This plate joins a router head's sideways guides to its vertical ones. Positions are (across, up) from the middle of the lower edge, across being positive to the right as seen from the front; depths run forward from the rear blocks' faces.

- Rear, blocks: size 25 at ±170, 51 and 239; M6, 35 square.
- Rear, M8: stop bar ±125, 145; shelf −90, −135, −205, 329.5.
- Rear, M6 gussets: ±240, 525 and 585.
- Rear, M5 oil distributor: 84 and 156, 405. Oil tube: −135, 515.
- Front: rails 23 wide at ±170, seats 28 deep, nine M6 at 60 pitch round 278.
- Front, M8 stops: ±210, ±240, 106 and 450.
- Front, M4 sensors: 129, 41±25 and 517±25.
- Nut housing, 130 wide, travels at depth 15.
- Shelf on top at 625: M8 ±100, ±205; 10 mm pins ±160.
- Foot below: M8 ±85; pins ±105. Both at depth 15.
- Load: 130 kg on the front rails, about 75 kg more from shelf, motors, hose holder and housing; 300 N cut 237 below.
- 120 yearly.

Everything on the head hangs from this plate, and the cross drive must accelerate it. Aluminium tooling plate is flat as bought and weighs a third of steel: 500 x 625 x 30 mm, less the channel, comes to about 21 kg.

The rail seats lie 28 mm forward. I make the plate 30 mm thick and mill grooves 2 mm deep and 23.2 mm wide, so that each rail is pushed against one flank.

The nut housing runs behind the front face, so a channel 140 x 19 mm goes down the full height. It leaves 5 mm at each side and 4 mm behind. The web there is only 11 mm thick, but the shelf and foot tie the two halves at its ends.

The block screws go in from the front. Their counterbores, 12 mm deep, fall just beside the rails, so the heads stay reachable. Edge threads and tapped holes follow in a jig. The pin holes are reamed at assembly, once shelf and foot are lined up.

The part in build123d (millimetres):

```python
"""Carriage plate, lying on its rear face: x runs across, y up the plate and z forward, so UP is its front and FAR its upper edge."""

from build123d import *

UP, DOWN, FRONT, REAR, NEAR, FAR = (0, 0, 1), (0, 0, -1), (-1, 0, 0), (1, 0, 0), (0, -1, 0), (0, 1, 0)
HIGH = (Align.CENTER, Align.CENTER, Align.MAX)
STANDING = (Align.CENTER, Align.MIN, Align.MIN)


def both(*values):
    return sorted(sign * v for v in values for sign in (-1, 1))


def row(count, pitch, middle=0):
    return [middle + (k - (count - 1) / 2) * pitch for k in range(count)]


def grid(xs, ys):
    return [(x, y) for x in xs for y in ys]


def around(centres, pattern):
    return [(x + u, y + v) for x, y in centres for u, v in pattern]


GRIND = 0.5  # taken off 15 mm plates elsewhere on the machine
PLATE = 15 - GRIND
PAD = 10
SEAT_T = 5
RAIL_SINK, SEAT_PLAY = 2, 0.2
CLEARANCE = {3: 3.4, 4: 4.5, 5: 5.5, 6: 6.6, 8: 9, 10: 11, 12: 13.5}
COUNTERBORE = {4: 8, 6: 11, 8: 15}
DOWEL, DOWEL_L = 10, 28  # ISO 2338
RAIL_25 = dict(w=23, h=22, waist=16.6, screw=6, hole=7, head=11, sink=9, top=40, gap=5.5, wide=48, long=84, steel=58, square=35, deep=8, nipple=33)
RAIL_15 = dict(w=15, h=15, waist=11, screw=4, hole=4.5, head=7.5, sink=5.3, top=28, gap=4.3, wide=34, long=61.4, steel=39.4, square=26, deep=5)
RAIL_PITCH = 60
BLOCK_25, BLOCK_15 = (grid(both(r["square"] / 2), both(r["square"] / 2)) for r in (RAIL_25, RAIL_15))
Y_RAIL_L, X_RAIL_L, Z_RAIL_L, SELECTOR_RAIL_L = 3176, 2300, 540, 400
RAIL_HOLES = {length: row((length - 16) // RAIL_PITCH + 1, RAIL_PITCH) for length in (Y_RAIL_L, X_RAIL_L, Z_RAIL_L, SELECTOR_RAIL_L)}
DRIVE_RISE = RAIL_25["top"] + PLATE
BEAM = (150, 250, 8)
BEAM_Z = 1190
BEAM_TOP = BEAM_Z + BEAM[1] / 2
X_RAIL_ZS = [BEAM_Z + z for z in both(94)]
X_DRIVE_Y = 120
X_RACK_Z = BEAM_TOP + PAD + SEAT_T
X_STRIKER_SCREW_YS = both(125)
SWITCH_SCREWS = grid(both(25), [0])
CARRIAGE = (500, 625, 30)
CARRIAGE_Z = 1045
CHANNEL = (140, 19)
X_BLOCK_YS = both(170)
CARRIAGE_SINK = 12
X_BLOCK_SCREWS = around(grid(X_BLOCK_YS, [z - CARRIAGE_Z for z in X_RAIL_ZS]), BLOCK_25)
X_STRIKER_SCREWS = grid(X_STRIKER_SCREW_YS, [BEAM_Z - CARRIAGE_Z])
DRIVE_SHELF, DRIVE_SHELF_SCREW_YS = (180, 210, 20), (-30, 15, 85)
DRIVE_SHELF_Z = X_RACK_Z + DRIVE_RISE - DRIVE_SHELF[2]
DRIVE_SHELF_SCREWS = grid([-X_DRIVE_Y - y for y in DRIVE_SHELF_SCREW_YS], [DRIVE_SHELF_Z + DRIVE_SHELF[2] / 2 - CARRIAGE_Z])
SHELF_SCREW_YS = both(100, 205)
SHELF_DOWEL_YS = both(160)
KNEE_Y = 240
KNEE_FRONT_HOLES = (-40, -100)
KNEE_FRONT_SCREWS = grid(both(KNEE_Y), [CARRIAGE[1] + z for z in KNEE_FRONT_HOLES])
Z_RANGE = [-24, 190]
Z_RAIL_YS = both(170)
Z_RAIL_Z = 1323
Z_BLOCK_ZS = (1132, 1348)
Z_STOP, Z_STOP_SCREWS, Z_STOP_YS, Z_BUFFER = (30, 50, 34), grid([0], both(15)), both(225), (30, 20)
Z_STRIKER = (30, 60, 35)
Z_STRIKER_Z = 1240
Z_STOP_ZS = [Z_STRIKER_Z + end + out for end, out in zip(Z_RANGE, both(Z_STRIKER[1] / 2 + Z_BUFFER[1] + Z_STOP[0] / 2))]
Z_SWITCH_Y, Z_OVERRUNS = -129, (7, 5)  # at the bottom and at the top a switch sees a block's steel this far before the buffer is met
Z_SWITCH_ZS = [z + end + way * (RAIL_25["steel"] / 2 - overrun) for z, end, way, overrun in zip(Z_BLOCK_ZS, Z_RANGE, both(1), Z_OVERRUNS)]
SCREW_FOOT_YS = both(85)
SCREW_FOOT_DOWEL_YS = both(105)
OIL_PORT_PITCH = 12
OIL_PORTS = {outlets: row(outlets + 1, OIL_PORT_PITCH) for outlets in (4, 5)}  # the first is the inlet
DISTRIBUTOR_SCREWS = {outlets: grid(both(ports[-1] + OIL_PORT_PITCH), [0]) for outlets, ports in OIL_PORTS.items()}
X_OIL_AT = (-120, 1450)
Z_OIL_WAY = (135, 1560)


def at(x=0, y=0, z=0, up=UP, along=None):
    """A place whose z points along up. On an upright face its y points to the sky."""
    along = along or (REAR if up[2] else Vector(UP).cross(Vector(up)))
    return Location(Plane((x, y, z), along, up))


def holes(face, points, d, depth):
    with Locations(*[face * Pos(x, y) for x, y in points]):
        Cylinder(d / 2, depth, align=HIGH, mode=Mode.SUBTRACT)


def sunk_holes(face, points, size, depth, sink):
    holes(face, points, CLEARANCE[size], depth)
    holes(face, points, COUNTERBORE[size], sink)


def dowel_holes(face, points):
    """Blind, and ending in the drill's point."""
    depth = DOWEL_L / 2 + 2
    holes(face, points, DOWEL, depth)
    with Locations(*[face * Pos(x, y, -depth) for x, y in points]):
        Cone(0, DOWEL / 2, 0.3 * DOWEL, align=HIGH, mode=Mode.SUBTRACT)


def rail_grooves(face, xs, size, length):
    with Locations(*[face * Pos(x, 0, -RAIL_SINK) for x in xs]):
        Box(size["w"] + SEAT_PLAY, length, RAIL_SINK, align=STANDING, mode=Mode.SUBTRACT)


w, h, t = CARRIAGE
face, back, top, bottom = at(z=t), at(0, -CARRIAGE_Z, 0, DOWN, FRONT), at(0, h, t / 2, FAR), at(0, 0, t / 2, NEAR)
with BuildPart() as part:
    Box(w, h, t, align=STANDING)
    with Locations((0, 0, t - CHANNEL[1])):  # the ball nut runs here
        Box(CHANNEL[0], h, CHANNEL[1], align=STANDING, mode=Mode.SUBTRACT)
    sunk_holes(face, X_BLOCK_SCREWS + KNEE_FRONT_SCREWS, 6, t, CARRIAGE_SINK)
    sunk_holes(face, X_STRIKER_SCREWS + DRIVE_SHELF_SCREWS, 8, t, CARRIAGE_SINK)
    rail_grooves(face, Z_RAIL_YS, RAIL_25, h)
    holes(at(0, Z_RAIL_Z - CARRIAGE_Z, t - RAIL_SINK), grid(Z_RAIL_YS, RAIL_HOLES[Z_RAIL_L]), 6, 15)
    holes(at(0, -CARRIAGE_Z, t), around(grid(Z_STOP_YS, Z_STOP_ZS), [p[::-1] for p in Z_STOP_SCREWS]), 8, 18)
    holes(at(0, -CARRIAGE_Z, t, along=FAR), around(grid(Z_SWITCH_ZS, [Z_SWITCH_Y]), SWITCH_SCREWS), 4, 11)
    holes(back, around([X_OIL_AT], DISTRIBUTOR_SCREWS[4]), 5, 11)
    holes(back, [Z_OIL_WAY], CLEARANCE[8], t)
    holes(top, grid(SHELF_SCREW_YS, [0]), 8, 22)
    dowel_holes(top, grid(SHELF_DOWEL_YS, [0]))
    holes(bottom, grid(SCREW_FOOT_YS, [0]), 8, 18)
    dowel_holes(bottom, grid(SCREW_FOOT_DOWEL_YS, [0]))

result = part.part
```
